The drone's legs come off for repair, and the dealer should need only his hand for this nut, one on each leg. It pulls the leg's plug home in a socket on the hull and keeps it from rattling.

Measure along the leg from the socket's lower end, z = 0, positive toward the ground. The socket has an external M30 x 1.5 thread from z = -8 to 0. Behind that a relief 27.8 mm across runs to z = -11, and from there on the socket is at most 30 mm across. A fairing with a 33.6 mm edge begins at z = -12.5.

The plug's upper flange, 27.6 mm across, rests on the socket's end. A second flange of that size ends at z = 17.5 and tapers at 45° to 17.6 mm at z = 22.5, where the 18 mm leg tube starts. Landing forces go from the upper flange straight into the socket. The nut holds only its own tightening and the leg's rebound, about 14 N. Wet grass and grit are usual. 3,000 a year.

This is a hand-tightened union nut with a small load, so glass-filled nylon will do, and it doesn't rust or seize on the metal thread.

It is moulded with a plain bore, and the M30 x 1.5 thread is then cut on a lathe. At 3,000 a year that is simpler than a mould with an unscrewing core.

The nut is 35 mm long and reaches from z = -11 to 24. Its mouth stays 1.5 mm short of the fairing, which leaves travel to take up wear. Past the thread, the bore is 27.9 mm and clears both flanges. Then a 45° cone bears on the plug's taper, which centres the leg as it draws it up. The far end closes to 18.8 mm, 0.4 mm clear of the tube all round.

Outside it is 36 mm across, with 3 mm of wall over the thread. Twenty grooves, about 1 mm deep there, give grip and leave about 1.9 mm. The lower end is rounded off.

The part in CadQuery (millimetres):

```python
"""Leg collar. A union nut: its cone draws the plug into the socket.
Here z = 0 is the nut's mouth, 11 mm up the leg from the socket's lower end, and z runs toward the ground."""

import cadquery as cq

COLLAR_GROOVES = [16, 42, 60, 72, 84]  # degrees from the y axis, mirrored all round
LEG_OD = 18
LEG_COLLAR_START, LEG_COLLAR_END, LEG_COLLAR_D, LEG_THREAD = 213, 178, 36, 30  # M30 x 1.5
LEG_SEAT = 202
LEG_FLANGE = 27.6
LEG_CONE = 184.5


def outline(bottom, top, radius):
    """A symmetric groove section from its corners (u, v) at u > 0, rounded at the bottom."""
    (u0, v0), (u1, v1) = bottom, top
    return (
        cq.Sketch()
        .polygon([(u0, v0), (u1, v1), (-u1, v1), (-u0, v0), (u0, v0)])
        .vertices("<Y")
        .fillet(radius)
        .reset()
    )


def collar(d, inside):
    """A ribbed nut with its mouth on z = 0, round a bore of corners (radius, z)."""
    r, long = d / 2, inside[-1][1]
    nut = (
        cq.Workplane("XZ")
        .polyline([*inside, (r - 6, long), (r - 4.2, long - 2.2), (r - 3.4, long - 3.4), (r - 2, long - 4.2), (r - 0.35, long - 7), (r, 0)])
        .close()
        .revolve(360, (0, 0), (0, 1))
    )
    groove = (
        cq.Workplane("XY", origin=(0, 0, 1.5))
        .placeSketch(
            outline((0.5, r - 0.9), (1.1, r + 0.5), 0.6),
            outline((0.9, r - 1.5), (1.5, r + 0.5), 1).moved(cq.Location(cq.Vector(0, 0, long - 4.5))),
        )
        .loft(ruled=True)
    )
    for angle in COLLAR_GROOVES:
        for way in (-1, 1):
            for half in (0, 180):
                nut = nut.cut(groove.rotate((0, 0, 0), (0, 0, 1), half + way * angle))
    return nut


LEG_COLLAR_THREADED = (2.5, LEG_COLLAR_START - LEG_SEAT + 3)

(start, end), long, nut, waist, hole = LEG_COLLAR_THREADED, LEG_COLLAR_START - LEG_COLLAR_END, LEG_THREAD / 2, LEG_FLANGE / 2 + 0.15, LEG_OD / 2 + 0.4
thread = [(nut + 0.1, start), (nut, start), (nut, end), (waist + 0.16, end)]
cone = LEG_COLLAR_START - LEG_CONE - 0.15
seat = cone + waist - hole - 1.2

result = collar(LEG_COLLAR_D, [(nut + 0.1, 0), *thread, (waist, cone), (hole + 1.2, seat), (hole, long - 1.8), (hole, long)])
```
